- Holds both ball bearings of a steering shaft inside a sheet-steel jacket.
- All positions run forward from the cup's wheel end.
- Jacket: 45 mm wide inside; the cup is joined to it for good.
- Bearings: 25 x 37 x 7 from 5.7 to 12.7, and 20 x 37 x 9 from 77 to 86. Both outer rings must be able to slide.
- A 1.2 mm high wave spring pushes them forward with 300 N. It rests on a 37 mm bore snap ring, 1.5 thick, groove 38.2.
- The shaft enters from the wheel end with a 36.5 mm ring on it.
- A steering lock's bolt needs a 12 mm hole from below, at 23.
- Load: 600 N across the shaft, 50 mm behind the wheel end; 3.5 kN forward in a crash.
- 25,000 a year.

The bearings must line up after the cup is fixed in thin sheet, and welding pulls it out of true. So the cup is turned from S355 tube with stock left in the seat, welded in, and only then bored in one pass from the wheel end.

One bore of 37.02 mm serves both bearings and lets the 36.5 mm ring through. It ends at a 3 mm shoulder with a 33 mm hole, which stops the second bearing. In a crash this shoulder shears over π × 37 × 3 = 349 mm², only 10 MPa.

The outside is 45 mm, so the cup touches both jacket walls, and 4 mm of wall remains. The 600 N load puts 600 × 131.5 / 72.3 = 1.1 kN on the first bearing.

The snap ring's groove lies behind a 3 mm land. The lock's hole goes right through both walls, so a welding jig's pin can use it too. The bore is masked when the jacket is plated.

The model, in CadQuery:

```python
"""Bearing cup."""

import cadquery as cq

JACKET_HOLE = (-218, 5)
CUP_D, CUP_BORE, CUP_X, CUP_WALL = 45, 33, (-241, -152), 3  # the last: its shoulder, and the land before its snap ring
CUP_RING = (33.6, 38.2, 1.5)
LOCK_HOLE = 12
BEARING = (25, 37, 7)

CUP_LENGTH = CUP_X[1] - CUP_X[0]
CUP_SEAT = BEARING[1] + 0.02  # one H7 bore for both bearings, in which the outer rings can slide

r, seat, floor = CUP_D / 2, CUP_SEAT / 2, CUP_LENGTH - CUP_WALL

cup = (
    cq.Workplane("XZ")
    .polyline([
        (seat + 0.5, 0),
        (r - 1, 0),
        (r, 1),
        (r, CUP_LENGTH),
        (CUP_BORE / 2, CUP_LENGTH),
        (CUP_BORE / 2, floor),
        (seat, floor),
        (seat, 0.5),
    ])
    .close()
    .revolve(360, (0, 0, 0), (0, 1, 0))
)

ring_groove = (
    cq.Workplane("XY", origin=(0, 0, CUP_WALL))
    .circle(CUP_RING[1] / 2)
    .extrude(CUP_RING[2] + 0.1)
)

# for the lock's bolt, and the welding jig's pin
lock_hole = (
    cq.Workplane("YZ", origin=(0, 0, JACKET_HOLE[0] - CUP_X[0]))
    .circle(LOCK_HOLE / 2)
    .extrude(CUP_D, both=True)
)

result = cup.cut(ring_groove).cut(lock_hole)
```
